Please design the cover that closes the gear end of a small servo; 50,000 a year, used indoors. Datum: the seam at z = 0, with the output axis at x = y = 0.

- The case below is 40 × 20 mm, from x = -10 to 30. Its two side lips are 29 mm long, 1 mm high and 0.85 mm thick, set in 0.9 mm.
- A 6 × 10 × 2.5 mm ball bearing sits on the axis from z = 10.7 to 13.2. The output shaft passes through, and a horn turns above z = 14.5.
- Two brass bushes, 5.55 mm across their knurls and 2.4 mm long, start at z = 9.3, at x = 10.6 and 20.1. The first takes 195 N, mainly across the width.
- Gears turn below z = 9.1, within 8.5 mm of x = 0 and 10.6, and within 2.3 mm of x = 20.1 (8 mm below z = 2.8).
- Four 2 mm case screws stand at x = -7.5 and 27.5, y = ±7.5. Their 1.3 mm high heads must not stand proud.
- A bracket lies on the face at z = 12.5, held by 2 mm tapping screws at x = 20, y = ±7, which enter 4 mm.

The seats, bosses and screw holes all open along z, so a two-plate mould makes the cover in one shot. PA6-GF30 is stiff enough to hold the gear centres; walls are 1.2 mm, the roof 1.3 mm, with 0.5° of draft.

The 195 N presses on 5.5 × 1.9 mm of bush seat, less its lead-ins, which is 19 MPa. A 0.8 mm rib runs from that seat to both side walls, and another ties the two bushes together.

The bearing reaches 0.7 mm above the face at 12.5 mm, so a 13 mm boss rises 1.5 mm round it. The seat is 9.95 mm for a press fit. An 8.6 mm shaft hole leaves a shoulder for the outer ring and clears the inner one.

Each corner has a notch 2 mm deep, which sinks the screw heads 0.7 mm. The bracket screws get 1.6 mm pilot holes, 4.8 mm deep, in bosses that run into the side walls. Rebates with 0.05 mm of play take the lips.

The part in CadQuery (millimetres):

```python
"""Front cover."""

import math
import cadquery as cq

CASE_L, CASE_W, CASE_H, CASE_R = 40, 20, 40.5, 1.5
AXIS_IN = 10  # from the cable end to the output axis
CASE_MID = CASE_L / 2 - AXIS_IN
FRONT_SEAM = 28
FRONT_H = CASE_H - FRONT_SEAM
SEAM_EDGE = 0.15
BEVEL_H, BEVEL_W, BEVEL_BLEND = 1.5, 0.8, 1
BOSS_D, BOSS_TOP_D, BOSS_H, BOSS_EDGE = 13, 12.4, 1.5, 0.8
CORNER_IN = 2.5  # case screws, from the side and end faces
NOTCH_DEPTH = 2
DRAFT = 0.5
WALL, ROOF = 1.2, 1.3
LIP_L = 29
LIP_H = 1
LIP_IN = 0.9
LIP_PLAY = 0.05
POST_R = 1.95
POST_BLEND = 0.6
FLOOR_BLEND = 0.35
RIB = 1
LEAD_IN = 0.3
SCREW_HOLE_D, PILOT_D, PILOT_DEPTH = 2.2, 1.6, 4.8  # for 2 mm tapping screws
CORNERS = [(CASE_MID + i * (CASE_L / 2 - CORNER_IN), j * (CASE_W / 2 - CORNER_IN)) for i in (-1, 1) for j in (-1, 1)]
FIX_X = 20
HORN_PCD = 14
FRONT_FIX = [(FIX_X, HORN_PCD / 2), (FIX_X, -HORN_PCD / 2), (FIX_X + HORN_PCD / 2, 0)]
COVER_PRESS = 0.05
GEAR_FLOAT = 0.3
FAST_PINION = dict(module=0.3, teeth=12, shift=0.45)
FAST_WHEEL = dict(module=0.3, teeth=51, shift=-0.3)
THIRD_PINION = dict(module=0.4, teeth=12, shift=0.4)
LAST_CENTRES, FAST_CENTRES = 10.6, 9.5
MIDDLE_X, MOTOR_X = LAST_CENTRES, LAST_CENTRES + FAST_CENTRES
FIRST = dict(pinion=FAST_PINION, wheel=FAST_WHEEL, length=5.3, face=1.2, seat=3.94, press=0.04, pilot=3.4)
THIRD = dict(pinion=THIRD_PINION, wheel=FAST_WHEEL, length=5.8, face=1.9, seat=5.02, press=0.02, pilot=4.4)
BUSH_D = 5.5
PIN_BUSH_L = 2.4
BUSH_NOSE = 0.3
BUSH_TIE_W, BUSH_RIB = 3, 0.8
BOARD_Z, BOARD_T = 2.8, 0.8
BOARD_TOP = BOARD_Z + BOARD_T
MOTOR_L = 20
DECK_UNDER, DECK_T = BOARD_TOP + MOTOR_L, 1.7
DECK_TOP = DECK_UNDER + DECK_T
FIRST_Z = DECK_TOP + BUSH_NOSE + GEAR_FLOAT / 3
THIRD_Z = FIRST_Z + FIRST["length"] + GEAR_FLOAT / 3
THIRD_TOP = THIRD_Z + THIRD["length"]
PIN_BUSH_Z = THIRD_TOP + GEAR_FLOAT / 3 + BUSH_NOSE
UPPER_BEARING = dict(bore=6, outer=10, width=2.5)  # MR106
COVER_SEAT_D = UPPER_BEARING["outer"] - COVER_PRESS
UPPER_BEARING_Z = 38.7
SHAFT_HOLE_D, BEARING_RING_D = 8.6, 12.4
SLOPE = math.tan(math.radians(DRAFT))


def level(z, x=0):
    return cq.Workplane("XY", origin=(x, 0, z))


def case_plan(inset=0):
    return (
        cq.Sketch()
        .rect(CASE_L - 2 * inset, CASE_W - 2 * inset)
        .vertices()
        .fillet(max(CASE_R - inset, POST_BLEND))
    )


def corner_blocks(z, radius, height):
    """Four corner pieces, each rounded to this radius about its case screw."""
    size = 2 * (CORNER_IN + radius)
    return (
        level(z, CASE_MID)
        .rarray(CASE_L, CASE_W, 2, 2)
        .rect(size, size)
        .extrude(height)
        .edges("|Z")
        .fillet(radius)
    )


def room_plan(side_wall, end_wall, post_r):
    """The inside of the case, round the four corner posts."""
    post = 2 * (CORNER_IN + post_r)
    post_corners = cq.selectors.BoxSelector(
        (-(CASE_L - post) / 2 - 0.1, -(CASE_W - post) / 2 - 0.1, -1),
        ((CASE_L - post) / 2 + 0.1, (CASE_W - post) / 2 + 0.1, 1),
    )
    return (
        cq.Sketch()
        .rect(CASE_L - 2 * end_wall, CASE_W - 2 * side_wall)
        .rarray(CASE_L, CASE_W, 2, 2)
        .rect(post, post, mode="s")
        .reset()
        .vertices(post_corners)
        .fillet(post_r)
        .reset()
        .vertices(">X or <X or >Y or <Y")
        .fillet(POST_BLEND)
        .reset()
    )


def room(plan, height):
    """What a mould's core takes out: drafted, and rounded where it meets the far wall."""
    return (
        level(0, CASE_MID)
        .placeSketch(plan)
        .extrude(height, taper=DRAFT)
        .faces(">Z")
        .edges()
        .fillet(FLOOR_BLEND)
    )


def rim(z, radius):
    """Picks the circular edges of this radius at this height."""
    return lambda e: e.geomType() == "CIRCLE" and abs(e.radius() - radius) < 0.03 and abs(e.Center().z - z) < 1e-3


def cover_blank(height):
    """The outside of the cover, standing on its seam: drafted walls, bevelled top and the boss on the axis."""
    bevel_z = height - BEVEL_H
    bevel_angle = math.degrees(math.atan(BEVEL_W / BEVEL_H + SLOPE))
    walls = level(0, CASE_MID).placeSketch(case_plan()).extrude(bevel_z, taper=DRAFT)
    bevel = level(bevel_z, CASE_MID).placeSketch(case_plan(bevel_z * SLOPE)).extrude(BEVEL_H, taper=bevel_angle)
    boss = cq.Solid.makeCone(BOSS_D / 2, BOSS_TOP_D / 2, BOSS_H, pnt=cq.Vector(0, 0, height))
    return (
        walls.union(bevel)
        .edges()
        .filter(lambda e: abs(e.Center().z - bevel_z) < 0.1)
        .fillet(BEVEL_BLEND)
        .faces("<Z")
        .edges()
        .chamfer(SEAM_EDGE)
        .union(cq.Workplane(obj=boss))
        .faces(">Z")
        .edges()
        .fillet(BOSS_EDGE)
    )


ceiling, notch_floor = FRONT_H - ROOF, FRONT_H - NOTCH_DEPTH
ring_z, bush_z = UPPER_BEARING_Z - LEAD_IN - FRONT_SEAM, PIN_BUSH_Z - FRONT_SEAM

cover = cover_blank(FRONT_H).cut(room(room_plan(WALL, WALL, POST_R), ceiling))
# The rebates for the case's two side lips
cover = cover.cut(
    level(0, CASE_MID).rect(LIP_L + 2 * LIP_PLAY, CASE_W - 2 * (LIP_IN - LIP_PLAY)).extrude(LIP_H + LIP_PLAY)
)

# Notches for the heads of the case screws, on pads
pad_z, pad_h = notch_floor - WALL, WALL + NOTCH_DEPTH - ROOF
pads = corner_blocks(pad_z, CORNER_IN + RIB, pad_h).intersect(
    level(pad_z, CASE_MID).placeSketch(case_plan(RIB)).extrude(pad_h)
)
cover = cover.union(pads).cut(corner_blocks(notch_floor, CORNER_IN, NOTCH_DEPTH))
screw_hole = cq.Solid.makeCone(SCREW_HOLE_D / 2, SCREW_HOLE_D / 2 + notch_floor * SLOPE, notch_floor)
cover = cover.cut(cq.Workplane("XY").pushPoints(CORNERS).eachpoint(lambda loc: screw_hole.moved(loc)))

# Bosses and pilot holes for the bracket: two at the side walls for its screws, and a spare at the end wall
boss_z = FRONT_H - PILOT_DEPTH - RIB
x, y = FRONT_FIX[0]
side_wall = CASE_W / 2 - WALL + 0.2
side_boss = (
    level(boss_z)
    .moveTo(x + POST_R, y)
    .lineTo(x + POST_R, side_wall)
    .lineTo(x - POST_R, side_wall)
    .lineTo(x - POST_R, y)
    .threePointArc((x, y - POST_R), (x + POST_R, y))
    .close()
    .extrude(ceiling - boss_z, taper=-DRAFT)
)
x, y = FRONT_FIX[2]
end_boss = (
    level(boss_z)
    .moveTo(x, -POST_R)
    .lineTo(x + POST_R + 0.1, -POST_R)
    .lineTo(x + POST_R + 0.1, POST_R)
    .lineTo(x, POST_R)
    .threePointArc((x - POST_R, y), (x, -POST_R))
    .close()
    .extrude(ceiling - boss_z, taper=-DRAFT)
)
cover = cover.union(side_boss).union(side_boss.mirror("XZ")).union(end_boss)
cover = cover.cut(level(FRONT_H - PILOT_DEPTH).pushPoints(FRONT_FIX).circle(PILOT_D / 2).extrude(PILOT_DEPTH))

# Seat of the MR106 bearing
cover = (
    cover.union(level(ring_z).circle(BEARING_RING_D / 2).extrude(ceiling - ring_z))
    .union(level(ring_z, MIDDLE_X / 2).rect(MIDDLE_X / 2, BUSH_TIE_W).extrude(ceiling - ring_z))
    .cut(level(ring_z).circle(COVER_SEAT_D / 2).extrude(LEAD_IN + UPPER_BEARING["width"]))
    .cut(level(ring_z).circle(SHAFT_HOLE_D / 2).extrude(FRONT_H))
    .edges()
    .filter(rim(ring_z, COVER_SEAT_D / 2))
    .chamfer(LEAD_IN)
)

# Seats of the two pin bushes; ribs lead the middle pin's load to both side walls
rib_z = bush_z + LEAD_IN
bushes = [(MIDDLE_X, 0), (MOTOR_X, 0)]
cover = (
    cover.union(level(rib_z, MIDDLE_X).rect(BUSH_RIB, CASE_W - 2 * RIB).extrude(ceiling - rib_z))
    .union(level(rib_z, (MIDDLE_X + MOTOR_X) / 2).rect(FAST_CENTRES, BUSH_RIB).extrude(ceiling - rib_z))
    .union(level(bush_z).pushPoints(bushes).circle(BUSH_D / 2 + WALL).extrude(ceiling - bush_z))
    .cut(level(bush_z).pushPoints(bushes).circle(BUSH_D / 2).extrude(PIN_BUSH_L))
    .edges()
    .filter(rim(bush_z, BUSH_D / 2))
    .chamfer(LEAD_IN)
)

result = cover
```
